Background: the top closes the body of an outdoor cabinet under a separate rain roof. Warm air leaves through it. Origin: middle of the door opening on the front face; y back, z up.

- Upper face at z = 315; opening's upper edge at z = 275.
- Side walls' inner faces at x = ±298.8, back's at y = 557.6, all welded on.
- Door foam 10 mm wide, centred on z = 279, needs a flat face at y = −19.6.
- Two fans blow up through it at x = ±83, y = 240, bore 116 mm. Round each outlet a separate collar of the same bore, 7 mm high, is welded on top and keeps water out of the fan.
- A fan tray of 2.3 kg hangs below on four M4 screws at x = ±175, y = 160 and 320. No water may pass these points.
- The roof's four M6 studs come down at x = ±220, y = 90 and 470; wind lifts each with 78 N.
- Mains fittings at z = 275 to 310, behind the front, should be hidden from the door side.
- Quantity: 1,500 a year.

I make the top from 1.2 mm DC01, laser cut and bent on a press brake, with powder after welding. Side and rear flanges 16 mm deep lap the walls. In front the sheet drops 40 mm to the opening's edge, which puts a rim in front of the mains fittings, and then folds forward and outward into the face that seals on the door's foam.

The two air outlets match the fans' 116 mm bore, so the sheet doesn't choke them. The tray's points are 5.4 mm holes for closed self-clinching M4 nuts: the thread is blind, and water on the top can't follow a screw down.

The roof's studs are 440 mm apart one way and 380 mm the other, and the roof is itself a weldment. Their holes are therefore 8 mm for M6, which takes up the error of both. Sealing washers close them from inside.

CAD program (OpenSCAD, mm):

```openscad
// Top.

$fn = 96;
eps = 0.01;

T = 1.2;  // skins, bent to an inside radius of one thickness
BEND = 2 * T;
SEAM = 0.2;  // root gap of butt and corner welds
HALF = 300;
DEPTH = 560;
TOP = 315;  // the body ends inside the roof
OPENING = 275;  // half the opening, both ways
FLANGE_X = OPENING + BEND;  // where the sides' front flanges end
LAP = 16;  // weld flanges of floor and top
BEAM_X = 220;
BEAM_STUDS = 380;
DOOR_DEPTH = 19;
DOOR_GAP = 5.5;
DOOR_Y = -DOOR_GAP - DOOR_DEPTH;
SKIN_Y = DOOR_Y + T;
GASKET_T = 6;
SQUEEZE = 2.3;
LIP = SQUEEZE - GASKET_T - SKIN_Y;  // the body's gutter, which the gasket seals on
LIP_RETURN = 8;
FAN_BORE = 116;
FAN_PITCH = 166;
TRAY_W = 330;
TRAY_Y = 240;
TRAY_SCREWS = [TRAY_W + 20, 160];
M4_CLINCH = 5.4;
M6_LOOSE = 8;

// Rectangle with its top right corner at the origin, rounded there.
module corner(size, r) {
    hull() {
        translate(-size) square([size.x - r, size.y]);
        translate(-size) square([size.x, size.y - r]);
        translate([-r, -r]) circle(r);
    }
}

// Profile of a bent sheet: web to the left, flange down, outer corner at the origin.
module angle(web, flange) {
    difference() {
        corner([web, flange], BEND);
        translate([-T, -T]) corner([web, flange], T);
    }
}

// Extrudes a profile drawn in y and z to half width x.
module across(x) {
    rotate([90, 0, 90]) linear_extrude(2 * x, center = true) children();
}

// Block of half width x, between two levels in y and in z.
module block(x, y, z) {
    translate([-x, y[0], z[0]]) cube([2 * x, y[1] - y[0], z[1] - z[0]]);
}

// Holes through the roof, at both signs of x and at each of the levels in y.
module holes(pitch, ys, d) {
    for (x = [-pitch / 2, pitch / 2], y = ys)
        translate([x, y, TOP - T - eps])
            cylinder(d = d, h = T + 2 * eps);
}

rear_x = HALF - T - BEND;
front_x = FLANGE_X - SEAM;
gutter_x = OPENING - SEAM;

difference() {
    union() {
        // skin with the rear weld flange
        across(rear_x)
            translate([DEPTH - BEND, TOP]) angle(DEPTH - 2 * BEND, LAP);

        // front flange
        across(front_x)
            translate([0, TOP]) mirror([1, 0]) angle(DEPTH - 2 * BEND, TOP - FLANGE_X);

        // side weld flanges
        for (k = [0, 1])
            mirror([k, 0, 0])
                translate([HALF - T, DEPTH - 2 * BEND, TOP])
                    rotate([90, 0, 0])
                        linear_extrude(DEPTH - 3 * BEND) angle(HALF, LAP);

        // reaches the sides' front flanges
        for (k = [-1, 1])
            translate([k * (FLANGE_X + HALF - BEND) / 2, BEND, TOP - T / 2])
                cube([HALF - BEND - FLANGE_X - 2 * T, 2 * (T - SEAM), T], center = true);

        // gutter, with its return reaching into the corners
        across(gutter_x) {
            translate([T, OPENING])
                mirror([0, 1]) angle(LIP / 2 + T, LIP_RETURN);
            translate([-LIP, OPENING])
                rotate(180) angle(LIP / 2 + T, LIP_RETURN);
        }
        block(front_x, [-LIP, T - LIP], [FLANGE_X, OPENING + LIP_RETURN]);
    }

    // exhaust, tray nuts and roof studs
    holes(FAN_PITCH, [TRAY_Y], FAN_BORE, $fn = 360);
    holes(TRAY_SCREWS.x, [TRAY_Y - TRAY_SCREWS.y / 2, TRAY_Y + TRAY_SCREWS.y / 2], M4_CLINCH);
    holes(2 * BEAM_X, [(DEPTH - BEAM_STUDS) / 2, (DEPTH + BEAM_STUDS) / 2], M6_LOOSE);
}
```
